Under a refrigerator's ceiling hang a cooling coil and its two end plates. This part closes the air duct below and in front of them, and carries what hangs there.

Datum: ceiling, middle of the cabinet's front; y back, z down, mm. The liner is 508 wide, its back wall at y 554. On each side wall a shelf upright stands 8 proud from y 114 to 136, nearly up to the ceiling.
- End plates: ST4.2 screws from below at x ±199, at (y 147, z 95) and (251, 119) on flanges sloping down 13° to the rear, and at (528, 140) on feet sloping 2°.
- Fan: 200 square, 192 bore, holes on a 154 square, centred at (195, 106) on the 13° slope.
- Lamp: centre x 145, y 168, same slope; two ST4.2 screws 132 apart along the slope, and a lead.
- Drip tray: 470 x 160, under the coil from y 350 to 510, falling 2° to the rear.
- Air leaves by a slot of at least 35 at the back wall.
- Load 3 kg; damp, in view. 3,000 a year.

One strip of sheet can follow all the given slopes, so the housing is a single folding: 1 mm DC01, laser cut, folded and powder coated white against damp.

It is 488 mm wide, which leaves 10 mm to the liner on each side, but only 2 mm to the shelf uprights, for lifting it in. A front wall drops 82 mm from the ceiling. The floor then falls at 13° to 133 mm, just ahead of the tray, and runs on under it at 2° so that it drains to the rear. A flat floor at the tray's depth would take 51 mm more height at the front, where staff reach in.

The floor ends at y 510 and leaves a 44 mm air slot. Only two tabs, 22 mm wide, stand out into it to meet the rear feet.

The fan blows through a 192 mm hole. Its screws and the six housing screws pass through 4.5 mm holes. The lamp's two screws cut their own thread in 3.2 mm holes, beside an 8 mm hole for its lead.

CAD program (CadQuery, mm):

```python
"""Fan housing. Its origin is the brief's datum, but z points up."""

import math

import cadquery as cq

SHEET = 1
BEND_R = 1
PILOT = 3.2
CLEAR = 4.5
HOUSING_W, HOUSING_Y, HOUSING_DROP, HOUSING_END = 488, 90, 82, 510
SLOPE_ANGLE, SLOPE_L, FALL = 13, 225, 2
HOUSING_SCREW_X, HOUSING_SCREW_Y = 199, (58, 165)
FOOT_Y, FOOT_W = 528, 22  # the end plates' rear feet, which hold the housing under the tray
FAN_Y = 108
FAN_BORE = 192
FAN_PITCH = 154
LAMP_AT = (145, 80)
LAMP_PITCH = 132
SIDES = (-1, 1)
Z = cq.Vector(0, 0, 1)


def falling(origin, angle):
    a = math.radians(angle)
    return cq.Plane(origin=origin, xDir=(1, 0, 0), normal=(0, math.sin(a), math.cos(a)))


SLOPE = falling((0, HOUSING_Y, -HOUSING_DROP), SLOPE_ANGLE)
KNEE = falling(SLOPE.toWorldCoords((0, SLOPE_L)), FALL)
FOOT = falling(KNEE.toWorldCoords((0, FOOT_Y - KNEE.origin.y)), FALL)
HOUSING_SCREWS = [(s * HOUSING_SCREW_X, y) for y in HOUSING_SCREW_Y for s in SIDES]
FAN_SCREWS = [(s * FAN_PITCH / 2, FAN_Y + k * FAN_PITCH / 2) for s in SIDES for k in SIDES]
LAMP_SCREWS = [(LAMP_AT[0], LAMP_AT[1] + s * LAMP_PITCH / 2) for s in SIDES]


def holes(plane, points, d, depth=4):
    return cq.Workplane(plane).pushPoints(points).circle(d / 2).extrude(depth, both=True)


def folded(plane, corners, t, width):
    """Bent sheet, as wide to both sides of the plane. The corners lie on the face that has the metal to its left."""
    near = [cq.Vector(*c) for c in corners]
    left = [Z.cross(b - a).normalized() for a, b in zip(near, near[1:])]
    far = [c + (m + n) * (t / (1 + m.dot(n))) for c, m, n in zip(near, left[:1] + left, left + left[-1:])]
    strip = cq.Workplane(plane).polyline(near + far[::-1]).close().extrude(width / 2, both=True)
    for a, b, m, n in zip(near[1:], far[1:], left, left[1:]):
        for corner, outside in ((a, m.cross(n).z > 0), (b, m.cross(n).z < 0)):
            point = plane.toWorldCoords(corner).toTuple()
            strip = strip.edges(cq.selectors.NearestToPointSelector(point)).fillet(max(BEND_R, t) + t * outside)
    return strip


end = KNEE.toWorldCoords((0, HOUSING_END - KNEE.origin.y))
feet = (
    cq.Sketch()
    .push([(s * HOUSING_SCREW_X, -FOOT_W) for s in SIDES])
    .rect(FOOT_W, 3 * FOOT_W)
    .reset()
    .vertices()
    .fillet(4)
)
housing = (
    folded(
        cq.Plane.named("YZ"),
        [(HOUSING_Y, -0.5), (HOUSING_Y, -HOUSING_DROP), (KNEE.origin.y, KNEE.origin.z), (end.y, end.z)],
        SHEET,
        HOUSING_W,
    )
    .union(cq.Workplane(FOOT).placeSketch(feet).extrude(SHEET))
    .cut(holes(SLOPE, [(0, FAN_Y)], FAN_BORE, 2))
    .cut(holes(SLOPE, [LAMP_AT], 8))
    .cut(holes(SLOPE, HOUSING_SCREWS + FAN_SCREWS, CLEAR))
    .cut(holes(FOOT, [(s * HOUSING_SCREW_X, 0) for s in SIDES], CLEAR))
    .cut(holes(SLOPE, LAMP_SCREWS, PILOT))
)

result = housing
```
